- One of four equal blocks of cooling surface on a propane condenser. Together they give off about 910 W to 300 m³/h of air; each needs at least 0.4 m² of surface.
- The four stand side by side between end plates 150 mm apart.
- Thirty copper tubes pass through. They go in at 6.35 mm outside and are then expanded to 6.75 mm.
- Tube positions, from the lowest tube of the front row: three rows 21.65 mm apart in depth, ten tubes each at 25 mm; the middle row sits 12.5 mm higher.
- Space between base and shelf: 283 mm high, 92 mm deep.
- Blocks are threaded on to the tubes one after the other, by hand.
- 6,000 a year.

Air takes up heat poorly, so surface counts, and thin aluminium gives the most for its mass and cost. Each block has 15 fins, 0.15 thick, 65 deep and 262.5 high. Less the holes, that is 15 × 2 × 0.0159 m² = 0.48 m².

The pitch is 2.5 mm, so a block is 37.5 long and four fill the 150 mm.

Every tube hole has a collar drawn from the fin's own metal, reaching to the next fin. It sets the pitch without separate spacers and gives the tube a long contact. Expanding the tube presses it into the collars; a plain hole would touch it only along 0.15 mm. With a bore of 6.75 the expanded tube would only just meet the collars, and nothing would press. So they leave the press with a bore of 6.65: the 6.35 tube still goes in with 0.3 of play, and expanding it to 6.75 stretches the collars by 0.1.

Some 90,000 fins a year suit a fin press, which delivers them counted. Blocks of 15 are easier to thread over the tubes than loose fins.

CAD program (CadQuery, mm):

```python
"""Fin stack.

The origin is the lower front corner of the first fin; x runs to the rear, y up and z along the tubes.
The lowest tube of the front row is at x 10.83, y 12.5.
"""

import math
import cadquery as cq

T = 1.2  # the cabinet's sheet, which only helps to place the fins
BODY_Y = 220
MAGNET_H = 11.5
FRAME_Y = BODY_Y - T - MAGNET_H
INNER_Y = FRAME_Y - T
FIN_T, FIN_PITCH, FIN_Z = 0.15, 2.5, 40
FIN_COUNT = 15
TUBE_PITCH, TUBE_ROWS, ROW_TUBES = 25, 3, 10
ROW_PITCH = TUBE_PITCH * math.sin(math.radians(60))
FIN_D, FIN_H = TUBE_ROWS * ROW_PITCH, (ROW_TUBES + 0.5) * TUBE_PITCH
FIN_Y = -INNER_Y + 8
EXPANDED_D = 6.75
COLLAR_BORE = EXPANDED_D - 0.1  # as it leaves the press; the expanded tube stretches it
TUBES = [(FIN_Y + (row + 0.5) * ROW_PITCH, FIN_Z + TUBE_PITCH * (k + 1 if row % 2 else ROW_TUBES - k - 0.5)) for row in reversed(range(TUBE_ROWS)) for k in range(ROW_TUBES)]
FIN_HOLES = [(y - FIN_Y, z - FIN_Z) for y, z in TUBES]

fin = (
    cq.Workplane("XY")
    .rect(FIN_D, FIN_H, centered=False)
    .pushPoints(FIN_HOLES)
    .circle(COLLAR_BORE / 2 + FIN_T / 2)
    .extrude(FIN_T)
)
fins = (
    cq.Workplane("XY")
    .pushPoints([(0, 0, k * FIN_PITCH) for k in range(FIN_COUNT)])
    .eachpoint(lambda loc: fin.val().moved(loc))
)
stack = (
    cq.Workplane("XY")
    .pushPoints(FIN_HOLES)
    .circle(COLLAR_BORE / 2 + FIN_T)
    .circle(COLLAR_BORE / 2)
    .extrude(FIN_COUNT * FIN_PITCH)  # each fin's collars reach the next
    .union(fins)
)

result = stack
```
